A small magnetic switch tells a drone that its arm is open, and it needs a holder on the cast frame. The datum is an M3 threaded hole in a flat pad, with y up and z out of the pad. The switch weighs 6 g and is 10 mm wide. Its 3 mm flange reaches from y = 7 to 33, with its back at z = 9 and a 3.2 mm hole at y = 11. Its body stands on the flange from y = 18 up. The switch must not twist, or it loses the magnet that passes in front of it. The only loads are vibration and a tug on its cable. Water and pesticide reach it. 120,000 are wanted a year.

The load is tiny, so stiffness and position decide. I mould it in PA6-GF30, which doesn't disturb the magnet's field.

A 2.5 mm plate, 14 x 39 mm, lies on the pad with a 3.4 mm hole for the M3 screw. At y = 11 a boss rises to z = 9 and carries the flange. Its 2.3 mm pilot is 8 mm deep and takes a 2.9 mm tapping screw, so no insert is needed. A 9.5 mm screw reaches 6.5 mm below the 3 mm flange. A pilot that ended at the plate would be exactly as deep, and a slightly long screw would touch bottom before it clamps. The pilot therefore goes 1.5 mm into the plate, which leaves 1 mm of the plate under it.

One screw alone would let the switch turn. Two lugs therefore stand beside it from y = 16 to 30, a little over 10 mm apart, and reach to z = 13, past the flange. They leave a few tenths of a millimetre. The space under the flange stays open, so water runs out. All these features point the same way, and the mould needs no slides.

The bracket itself must not twist either. Its one M3 screw alone would hold it only by friction, a tug on the cable has a lever of about 20 mm, and a turn of 10° would carry the switch's far end almost 6 mm aside. The plate therefore has a 4 mm peg on its back at y = 24, 3 mm long, which stands in a hole in the frame's pad. With the play of screw and peg, the far end can move only about 0.25 mm aside. I ask the frame's designer for that hole, 4.2 mm across and 4 mm deep, straight above the M3 thread at y = 24; without it the plate can't lie flat. The mould's other half forms the peg, still without slides.

The part in FreeCAD (millimetres):

```python
"""Detector bracket."""

import math

import FreeCAD as App
import Part
from FreeCAD import Vector

DRAFT = 1.0
WALL = 2.5  # mouldings
CLEAR = {2: 2.4, 2.5: 2.9, 3: 3.4, 4: 4.5, 5: 5.5, 6: 6.6}  # ISO 273 medium
BOSS_D, PILOT_D = 6.2, 2.3  # for 2.9 tapping screws
BOTH = (1, -1)
Z = Vector(0, 0, 1)


def slope(angle):
    return math.tan(math.radians(angle))


def rect(u0, u1, v0, v1, z, radius=0):
    """A rectangular wire at height z, its corners rounded if a radius is given."""
    if not radius:
        return Part.makePolygon([Vector(u0, v0, z), Vector(u1, v0, z), Vector(u1, v1, z),
                                 Vector(u0, v1, z), Vector(u0, v0, z)])
    r = radius
    return Part.Wire([
        Part.makeLine(Vector(u0 + r, v0, z), Vector(u1 - r, v0, z)),
        Part.makeCircle(r, Vector(u1 - r, v0 + r, z), Z, 270, 360),
        Part.makeLine(Vector(u1, v0 + r, z), Vector(u1, v1 - r, z)),
        Part.makeCircle(r, Vector(u1 - r, v1 - r, z), Z, 0, 90),
        Part.makeLine(Vector(u1 - r, v1, z), Vector(u0 + r, v1, z)),
        Part.makeCircle(r, Vector(u0 + r, v1 - r, z), Z, 90, 180),
        Part.makeLine(Vector(u0, v1 - r, z), Vector(u0, v0 + r, z)),
        Part.makeCircle(r, Vector(u0 + r, v0 + r, z), Z, 180, 270),
    ])


def rise(u0, u1, v0, v1, start, end, draft, radius=0):
    """A rectangular block from start to end along Z, narrowing by the draft."""
    d = abs(end - start) * slope(draft)
    base = rect(u0, u1, v0, v1, start, radius)
    top = rect(u0 + d, u1 - d, v0 + d, v1 - d, end, radius - d if radius else 0)
    return Part.makeLoft([base, top], True, True)


def rod(start, end, d, draft=0):
    """A round bar, d across at its start; it narrows by the draft, or widens if that is negative."""
    way = end - start
    if not draft:
        return Part.makeCylinder(d / 2, way.Length, start, way)
    return Part.makeCone(d / 2, d / 2 - way.Length * slope(draft), way.Length, start, way)


def boss(body, tip, root):
    """A boss for a tapping screw, cored down to the wall that it stands on."""
    body = body.fuse(rod(tip, root, BOSS_D, -DRAFT))
    return body.cut(rod(tip, root, PILOT_D))


bracket = rise(-7, 7, -6, 33, 0, WALL, DRAFT, 3)
bracket = bracket.multiFuse([
    rise(side * 6 - 0.8, side * 6 + 0.8, 16, 30, 1, 13, DRAFT) for side in BOTH
])
# cored into the plate, so that a long screw doesn't touch bottom
bracket = boss(bracket, Vector(0, 11, 9), Vector(0, 11, WALL - 1.5))
# a peg in the frame's pad keeps the bracket from turning
bracket = bracket.fuse(rod(Vector(0, 24, 1), Vector(0, 24, -3), 4, DRAFT))
bracket = bracket.cut(rod(Vector(0, 0, -1), Vector(0, 0, 4), CLEAR[3]))

result = bracket.removeSplitter()
Part.show(result)
```
